This lid closes the gear case of a robot vacuum's side brush and carries the motor. Datum: the brush axis and the case's rim, x toward the motor, z up.

The case is an open tray with round ends of 17.2 mm radius, centred at x 0 and 31; inside the wall the radius is 15.6. Two cored bosses for 2.2 mm screws end at the rim, at (11.6, ±14.7).

Inside it:
- The nylon output gear needs its upper bearing at x 0. Its 3 mm pivot runs from a shoulder at z −3.4 to −0.5.
- A 2 mm steel pin at x 16.5 ends at z −0.1. The gear on it has a dished top, about 19 across, with its floor at −2. Both must be held in.

The motor stands on top at x 31. It weighs 45 g, with a 6.2 × 1.5 boss, two M2.5 threads 17 apart across x, and a 7.5 mm shaft whose pinion must cover z −3.6 to −1.1. Brush torque peaks at 0.1 N m. Fine dust is about. 100,000 a year.

One moulding has to be lid, motor plate, bearing and pin seat, so I choose acetal: the nylon pivot runs in it directly.

The plate follows the case's outline and is 1.6 mm thick. That takes the motor's 1.5 mm boss and puts the shaft's end at z −5.9, with room for a pinion across the whole mesh. A 6.3 mm hole locates the motor, and two of 2.8 take its screws.

At the brush axis a post 6.2 across reaches down to −3.2, which leaves 0.2 over the gear's shoulder. Its blind 3.2 hole holds 2.7 mm of the pivot and keeps dust out. At x 16.5 a shorter boss, 4.4 across, dips into the gear's dish to −1.8. It keeps the gear down, and its blind seat takes the pin's end.

A half-round lip, 1.5 deep, fits inside the case wall at the motor end with 0.1 of play, and so keeps the motor from moving sideways. It stops nothing toward the brush; lengthwise the steel pin places the lid, by its 2.05 mm seat. Two 2.5 mm holes take the case screws.

The model, in FreeCAD:

```python
"""Brush lid. Here z 0 is the underside of the gear case, so the case's rim, the brief's z 0, lies at 9.8."""

import math
import FreeCAD as App
import Part
from FreeCAD import Vector

DRAFT = 1  # degrees
DEEP_DRAFT = 0.5  # on posts
SIDE_STAGES = [(0.5, 10, 48), (0.5, 10, 56)]
SIDE_X = [sum(m * (a + b) / 2 for m, a, b in SIDE_STAGES[::-1][:k]) for k in range(3)]  # output, pin, motor
SIDE_R, SIDE_H, SIDE_WALL = 17.2, 9.8, 1.6  # gear case
SIDE_SCREWS = [(11.6, 14.7), (11.6, -14.7)]
SIDE_PIN_Z = (-0.3, 10.2)  # floors of the blind seats that trap the middle gear's pin
MOTOR_500 = (32, 19.5, 6.2, 1.5, 2, 7.5, 17, 2.5)
PIN_D = 2
LEAD_IN = 0.3
CLEAR = {2.9: 3.3, 2.2: 2.5}


def lean(height, draft=DEEP_DRAFT):
    return abs(height) * math.tan(math.radians(draft))


def rod(d, z0, z1, at=(0, 0)):
    return Part.makeCylinder(d / 2, z1 - z0, Vector(*at, z0))


def half_cone(r0, r1, z0, z1, x, start):
    """Half a cone about an upright axis at x, anticlockwise from the start angle."""
    cone = Part.makeCone(r0, r1, z1 - z0, Vector(0, 0, z0), Vector(0, 0, 1), 180)
    cone.rotate(Vector(0, 0, 0), Vector(0, 0, 1), start)
    cone.translate(Vector(x, 0, 0))
    return cone


def post(d, root, tip, at=(0, 0)):
    """A round post that hangs from its root and is d across at its tip."""
    return Part.makeCone(d / 2, d / 2 + lean(root - tip), root - tip, Vector(*at, tip))


def seat_hole(d, mouth, floor, at=(0, 0)):
    """A hole that grips or guides, with its lead-in."""
    r, lead = d / 2, LEAD_IN * 1.5
    mouth_cone = Part.makeCone(r + LEAD_IN, r, lead, Vector(*at, mouth))
    return mouth_cone.fuse(rod(d, mouth + lead, floor, at))


def motor_holes(motor, z0, z1, at=(0, 0)):
    """For the boss and the two screws."""
    x, y = at
    return [rod(motor[2] + 0.1, z0, z1, at)] + [
        rod(motor[7] + 0.3, z0, z1, (x, y + way * motor[6] / 2)) for way in (1, -1)]


top = SIDE_H + SIDE_WALL
top_r = SIDE_R - lean(SIDE_WALL, DRAFT)

section = Part.Face(Part.makePolygon([
    Vector(0, -SIDE_R, SIDE_H),
    Vector(0, SIDE_R, SIDE_H),
    Vector(0, top_r, top),
    Vector(0, -top_r, top),
    Vector(0, -SIDE_R, SIDE_H),
]))
plate = section.extrude(Vector(SIDE_X[2], 0, 0)).multiFuse([
    half_cone(SIDE_R, top_r, SIDE_H, top, 0, 90),
    half_cone(SIDE_R, top_r, SIDE_H, top, SIDE_X[2], -90),
]).removeSplitter()

# locating lip
lip = half_cone(SIDE_R - 1.85, SIDE_R - 1.7, SIDE_H - 1.5, SIDE_H, SIDE_X[2], -90).cut(
    half_cone(SIDE_R - 2.9, SIDE_R - 3, SIDE_H - 1.5, SIDE_H, SIDE_X[2], -90))

lid = plate.multiFuse([
    lip,
    post(6.2, SIDE_H, 6.6),
    rod(4.4, 8, SIDE_H, (SIDE_X[1], 0)),
]).removeSplitter()

holes = [
    rod(3.2, 6.6, 10.1),
    seat_hole(PIN_D + 0.05, 8, SIDE_PIN_Z[1], (SIDE_X[1], 0)),
    *motor_holes(MOTOR_500, SIDE_H, top, (SIDE_X[2], 0)),
]
for at in SIDE_SCREWS:
    holes.append(rod(CLEAR[2.2], SIDE_H, top, at))
for hole in holes:
    lid = lid.cut(hole)

result = lid.removeSplitter()
Part.show(result)
```
